We need the top plate of a three-legged stand for a welding robot, 500 a year. On it lies a hexagonal insulating pad, 212 mm across flats and 10 mm thick, and above that the robot's foot. With 0° along one leg, three upright aluminium side plates, 5 mm thick, are welded on at 60°, 180° and 300°, their inner faces 101 mm from the centre. Their outer faces should line up with the pad.

Four M8 bolts on a 76 mm radius, at 10°, 100°, 190° and 280°, hold the foot. Each runs in an insulating bush, 11 mm in diameter and 18 mm long, pressed in from below. The bushes also locate the pad, so they must reach well into it without touching the foot. The robot tips with up to 200 Nm. The stand is carried by hand and works among dust and spatter.

The robot tips in any direction. The worst is across a diagonal of the bolts, where a single bolt takes the moment, 152 mm from the opposite one, and pulls about 1320 N. The bolt farthest from a weld is 52 mm away. In 10 mm plate, with 100 mm of width working, that bends at 41 MPa; 5052 softened by welding still yields near 90.

The same 10 mm suits the bushes: 8 mm stands out into the pad, 2 mm short of the foot. Aluminium keeps the stand light and welds to the side plates.

The outline is the pad's hexagon with three of its sides cut back from 106 to 101 mm. The side plates fill those strips, which leaves each a straight seam 128 mm long. The blank is laser-cut and tumbled. Welding pulls the plate, so the four 11 mm holes are reamed in a jig afterwards, and plugged while the frame is powder coated.

The model, in build123d:

```python
"""Deck."""

import math
from collections import namedtuple
from types import SimpleNamespace as Sizes
from build123d import *

FOOT_TURN = -124
LEG_TURN = -89
PITCH = {2: 0.4, 2.5: 0.45, 3: 0.5, 4: 0.7, 5: 0.8, 6: 1, 8: 1.25, 12: 1.75}
CLEAR = {2: 2.4, 2.5: 2.9, 3: 3.4, 4: 4.5, 5: 5.5, 6: 6.6, 8: 9}
SUNK = 0.3  # a countersunk head lies this far under a round face
COUNTERSINK = {CLEAR[d]: 2 * (d + SUNK) for d in (3, 4)}  # for DIN 7991, by the clearance hole
DRILL_POINT = 118
PAD_AF = 212
PAD_CORNER = 5
BUSH = Sizes(bore=8.4, d=11, length=18, flange=20, t=2, play=0.4)  # pressed into the deck from below, they locate the pad
DECK_T = 10
FOOT = Sizes(r=90, rim=26, waist_r=64, waist_z=44, wall=7, bolt_r=76, seat=13, pocket=16, dowel=6, dowel_l=16,
             pad_x=78, pad_w=85, pad_h=47, blend=4,
             floor=5, hatch_r=58, seal_r=61, seal_depth=1.6)
SIDE = Sizes(t=5, low=15, knee=148, end=217, bend=30, bend_r=6.5, slot=(130, 22), slot_z=39, corner=3)
FORK = Sizes(play=0.25, hole=7)
MAGNET = Sizes(r=184, w=62, length=88, top=65, cover=12, screw_x=26, screw_z=25, cover_screw=(27, 22), lever_z=100, lever_l=114, lever_turn=-95,
               cover_pin_x=36, cover_pin=6, spindle_r=6.5, sleeve_r=9.5, sleeve_z=69.5, cross_pin=5, cross_pin_z=76, grip=40, flutes=14)
Drilling = namedtuple("Drilling", "at along d depth kind")  # kind: through, countersunk through, blind, flat, tap, tap through, ream, ream through
DOWN = (0, 0, -1)


def polar(r, angle, *z):
    return (r * math.cos(math.radians(angle)), r * math.sin(math.radians(angle)), *z)


def around(count, first=0):
    return [first + 360 * k / count for k in range(count)]


def point(frame, *xyz):
    return tuple(round(v, 3) for v in (frame * Pos(*xyz)).position)


def heading(frame, *xyz):
    return tuple(round(v, 5) for v in ((frame * Pos(*xyz)).position - frame.position).normalized())


def broken(points):
    """The corners of an outline; a point with a third value is chamfered by that much."""
    corners = []
    for before, here, after in zip([points[-1], *points], points, [*points[1:], points[0]]):
        if len(here) == 2:
            corners.append(tuple(here))
            continue
        for other in (before, after):
            share = here[2] / math.dist(here[:2], other[:2])
            corners.append(tuple(a + (b - a) * share for a, b in zip(here[:2], other[:2])))
    return corners


def section(points):
    """The half section (r, z) of a round piece."""
    return Face(Wire.make_polygon([(r, 0, z) for r, z in broken(points)]))


def drilled_depth(hole):
    """How deep the drill's full diameter goes."""
    return hole.depth + {"tap": 3 * PITCH.get(hole.d, 0), "ream": 1}.get(hole.kind, 0)


def cutters(holes):
    """What the holes take away: threads at their major diameter, blind holes down to the drill's point."""
    solids = []
    for hole in holes:
        core = hole.d - {"tap": PITCH.get(hole.d), "ream": 0.2}.get(hole.kind, 0)
        steps = [(0, -0.3), (hole.d / 2, -0.3), (hole.d / 2, hole.depth)]
        if hole.kind == "countersunk through":
            mouth = COUNTERSINK[hole.d] / 2
            steps[1:2] = [(mouth + 0.3, -0.3), (hole.d / 2, mouth - hole.d / 2)]
        if hole.kind in ("tap", "ream"):
            steps += [(core / 2, hole.depth), (core / 2, drilled_depth(hole))]
        tip = core / 2 / math.tan(math.radians(DRILL_POINT / 2)) * (hole.kind in ("tap", "ream", "blind"))
        solids.append(Plane(hole.at, z_dir=hole.along) * Solid.revolve(section([*steps, (0, drilled_depth(hole) + tip)]), 360, Axis.Z))
    return solids


def moved(frame, holes):
    return [h._replace(at=point(frame, *h.at), along=heading(frame, *h.along)) for h in holes]


FOOT_BOLTS = [polar(FOOT.bolt_r, a) for a in around(4, 45)]
FOOT_ON_DECK = Rot(0, 0, FOOT_TURN - LEG_TURN)  # the x of deck and pad points along a leg


def deck_holes():
    return moved(FOOT_ON_DECK, [Drilling((*p, DECK_T), DOWN, BUSH.d, DECK_T, "ream through") for p in FOOT_BOLTS])


FORK_Y = MAGNET.w / 2 + FORK.play
SIDE_Y = SIDE.knee * math.cos(math.radians(60)) + FORK_Y * math.sin(math.radians(60))


def pad_plan():
    with BuildSketch(mode=Mode.PRIVATE) as plan:
        RegularPolygon(PAD_AF / 2, 6, major_radius=False, rotation=30)
        fillet(plan.vertices(), PAD_CORNER)
    return plan.sketch


def deck_plan():
    """The pad's outline, cut back to lie between the side plates."""
    with BuildSketch(mode=Mode.PRIVATE) as plan:
        add(pad_plan())
        RegularPolygon(SIDE_Y, 3, major_radius=False, mode=Mode.INTERSECT)
    return plan.sketch


with BuildPart() as piece:
    extrude(deck_plan(), amount=DECK_T)
    add(cutters(deck_holes()), mode=Mode.SUBTRACT)

result = piece.part
```
